Inside the box under our table, two hidden bars hold the top down and tie the box's sides together. Design the bar. The sides are 18 mm plywood with their inner faces 188 mm apart, and the bar's upper face lies level with their upper edges, against the table top.

The top is 18 mm plywood. Nothing may break through its upper face: keep any fastener's tip at least 3 mm below it. The top goes on last, so it has to be fixed from beneath, by reaching up through the open box, which is 370 mm deep. When the table is picked up by its top, the box and legs hang from these bars: 110 N, and at worst all of it on one. You can use up to 80 mm along the box and 25 mm of depth. We'll need 4,000 a year in a dry, heated room.

Because the top goes on last and from below, the bar is a plain beech strip with screws driven up through it. It measures 188 x 60 x 16 mm.

The 16 mm thickness suits a 4 x 30 screw: 14 mm enters the top and 4 mm stays above the tip. Three screws, 45 mm apart, have 4.5 mm clearance holes, countersunk underneath so the heads pull in flush.

Each end is held by two 6 mm dowels, 28 mm apart at mid-thickness, in holes 18.5 mm deep. The outer screws are 49 mm from the ends, well clear of them.

With 110 N at mid-span the moment is 5.2 N·m. Across a countersunk hole, that is under 3 MPa.

Beech is hard, holds dowels well, and need not match anything here. The bar is crosscut from planed strip and drilled in a jig.

The model, in FreeCAD:

```python
"""Cleat."""

import FreeCAD as App
import Part
from FreeCAD import Vector

BOARD = 18
BOX_W = 228
POST = 22
POST_Y = (BOX_W - POST) / 2
CLEAT_W = 60
CLEAT_T = 16
CLEAT_PITCH = 45
CLEAT_L = 2 * POST_Y - BOARD
LONG_SCREW = (4, 30)
CLEARANCE = 0.5
BOX_DOWEL = (6, 12, 18)
GLUE_ROOM = 0.5
DOWEL_PAIR = (-14, 14)
CLEAT_YS = (-CLEAT_PITCH, 0, CLEAT_PITCH)

cleat = Part.makeBox(
    CLEAT_W, CLEAT_L, CLEAT_T, Vector(-CLEAT_W / 2, -CLEAT_L / 2, -CLEAT_T / 2)
)

for end in (-1, 1):
    for x in DOWEL_PAIR:
        hole = Part.makeCylinder(
            BOX_DOWEL[0] / 2,
            BOX_DOWEL[2] + GLUE_ROOM,
            Vector(x, end * CLEAT_L / 2, 0),
            Vector(0, -end, 0),
        )
        cleat = cleat.cut(hole)

for y in CLEAT_YS:
    bottom = Vector(0, y, -CLEAT_T / 2)
    hole = Part.makeCylinder((LONG_SCREW[0] + CLEARANCE) / 2, CLEAT_T, bottom)
    # 90 degree countersink: as deep as its radius
    sink = Part.makeCone(LONG_SCREW[0], 0, LONG_SCREW[0], bottom)
    cleat = cleat.cut(hole).cut(sink)

result = cleat
Part.show(result)
```
